In a gripper that can curl its fingers round the work, this link joins the driven knuckle to the finger proper. At the knuckle end it turns on a Ø4 pin, the datum, between two plates 7 mm apart whose ends reach 12.5 mm along the link; a Ø3 pin through the same plates, 8 mm from the datum, must limit its turn to about 21°. A torsion spring of 1 mm wire beside the plates holds it at one end of that turn, with a straight leg that runs along the link 11.2 mm from its mid-plane and 2.75 mm off the pin's centre line. The finger, 17 mm wide, hangs on a Ø4 × 26 pin 46.7 mm from the datum, and with 100 N at its tip it loads that pin with 100 N across the grip and 260 N down. Two a gripper make 5,000 a year.

One end has to fit between plates and the other round a finger, so the link is a tongue that widens into a fork. It is milled from 6061 flat bar, 10 mm thick, and the cross holes are reamed in a jig so that they stay parallel.

The tongue is 6.8 mm wide, 0.1 mm clear of each plate. The turn is limited inside it: the Ø3 pin stands in a Ø6 hole, which allows 21° at 8 mm, and no separate stops are needed. That hole makes the weakest section, with 2 mm left on each side, but it sees only about 40 MPa.

The link widens to 27 mm at 16 mm from the pivot. The 3.3 mm radius in that corner begins at 12.7 mm, just past the plates' ends. In the shoulder a Ø1.1 hole, 4 mm deep, takes the spring's leg.

The fork is 17.4 mm wide inside, with prongs of 4.8 mm. The finger's pin is pressed into them and turns in the finger.

The model, in FreeCAD:

```python
"""Outer finger."""

import math
import FreeCAD as App
import Part
from FreeCAD import Vector

SLIP = 0.04
TIGHT = 0.02
RUN = 0.06
MODULE = 1
SECTOR_TEETH = 50
WORM_D = 11
SECTOR = 7
KNUCKLE = ((MODULE * SECTOR_TEETH + WORM_D) / 2, 48.5)  # where the driven knuckle turns in the palm: from the gripper's axis, and from the tool face
LINK = 57
KNUCKLE_ARM = 32
KNUCKLE_ANGLE = 55
KNUCKLE_PLATE, KNUCKLE_PINS, LINK_THICK, LINK_WIDE, LINK_NARROW, LINK_PLAY = 3.42, 8, 10, 40, 27, 0.2
FINGER_WIDE = 17
LINK_PIN_D = 4
LOCK_PIN_D = 3
TONGUE = 6.8
TONGUE_LENGTH = 16
CURL_HOLE_D = 6
CURL_WIRE = 1
CURL_COIL_D = 5.5
CURL_PITCH = 1.05
CURL_TURNS = 3
CURL_SEAT_D = 1.1
CURL_SEAT = 4


def polar(r, degrees):
    return Vector(r * math.cos(math.radians(degrees)), r * math.sin(math.radians(degrees)), 0)


def corners(points):
    """A closed outline as (point, arc centre or None). A third number breaks a corner: a chamfer, or a radius if negative."""
    out = []
    for before, (x, y, *size), after in zip(points[-1:] + points[:-1], points, points[1:] + points[:1]):
        p = Vector(x, y, 0)
        if not size:
            out.append((p, None))
            continue
        a = (Vector(before[0], before[1], 0) - p).normalize()
        b = (Vector(after[0], after[1], 0) - p).normalize()
        half = math.acos(a.dot(b)) / 2
        leg = size[0] if size[0] > 0 else -size[0] / math.tan(half)
        centre = None if size[0] > 0 else p + (a + b).normalize() * (leg / math.cos(half))
        out += [(p + a * leg, None), (p + b * leg, centre)]
    return out


def outline(points):
    """The face inside such an outline."""
    path, edges = corners(points), []
    for (a, _), (b, centre) in zip(path[-1:] + path[:-1], path):
        if centre is None:
            edges.append(Part.LineSegment(a, b).toShape())
        else:
            middle = centre + ((a + b) * 0.5 - centre).normalize() * (a - centre).Length
            edges.append(Part.Arc(a, middle, b).toShape())
    return Part.Face(Part.Wire(edges))


ELBOW_PIVOT = Vector(*KNUCKLE, 0) + polar(KNUCKLE_ARM, 90 - KNUCKLE_ANGLE)
OUTER_TIP = Vector(*KNUCKLE, 0) + Vector(0, LINK, 0)
CURL = 4 * math.degrees(math.asin((CURL_HOLE_D - LOCK_PIN_D - SLIP / 2) / 4 / KNUCKLE_PINS))  # the pin's play in the outer finger's hole


def mirrored(half):
    return [(x, -y, *rest) for x, y, *rest in half] + half[::-1]


def fork(x, depth):
    gap = FINGER_WIDE / 2 + LINK_PLAY
    return [(x + LINK_THICK / 2, LINK_NARROW / 2, -2), (x + LINK_THICK / 2, gap), (x - depth, gap, -3.3)]


OUTER_FINGER = (OUTER_TIP - ELBOW_PIVOT).Length


def outer_finger_outline():
    return mirrored([(-LINK_THICK / 2, TONGUE / 2), (TONGUE_LENGTH, TONGUE / 2, -3.3), (TONGUE_LENGTH, LINK_NARROW / 2, -1), *fork(OUTER_FINGER, 12)])


CURL_REACH = (CURL_COIL_D + CURL_WIRE + LOCK_PIN_D) / 2
SHORT_LEG_ANGLE = math.degrees(math.asin(CURL_REACH / KNUCKLE_PINS)) - CURL / 2
LONG_LEG = TONGUE_LENGTH + CURL_SEAT - 1
CURL_WRAP = 360 * CURL_TURNS + 180 + SHORT_LEG_ANGLE
LONG_LEG_TIP = Vector(LONG_LEG, CURL_COIL_D / 2, CURL_WIRE / 2 + CURL_PITCH * CURL_WRAP / 360)
SPRING_SEAT = Vector(TONGUE_LENGTH, SECTOR / 2 + KNUCKLE_PLATE + LONG_LEG_TIP.z, -LONG_LEG_TIP.y)


def cross_hole(x, d):
    return Part.makeCylinder(d / 2, LINK_WIDE, Vector(x, -LINK_WIDE / 2, 0), Vector(0, 1, 0))


def make_outer_finger():
    profile = outline(outer_finger_outline()).translated(Vector(0, 0, -LINK_THICK / 2))
    finger = profile.extrude(Vector(0, 0, LINK_THICK))
    finger = finger.cut(cross_hole(0, LINK_PIN_D + RUN / 2))
    finger = finger.cut(cross_hole(KNUCKLE_PINS, CURL_HOLE_D))
    finger = finger.cut(Part.makeCylinder(CURL_SEAT_D / 2, CURL_SEAT, SPRING_SEAT, Vector(1, 0, 0)))
    finger = finger.cut(cross_hole(OUTER_FINGER, LINK_PIN_D - TIGHT))
    return finger


result = make_outer_finger()
Part.show(result)
```
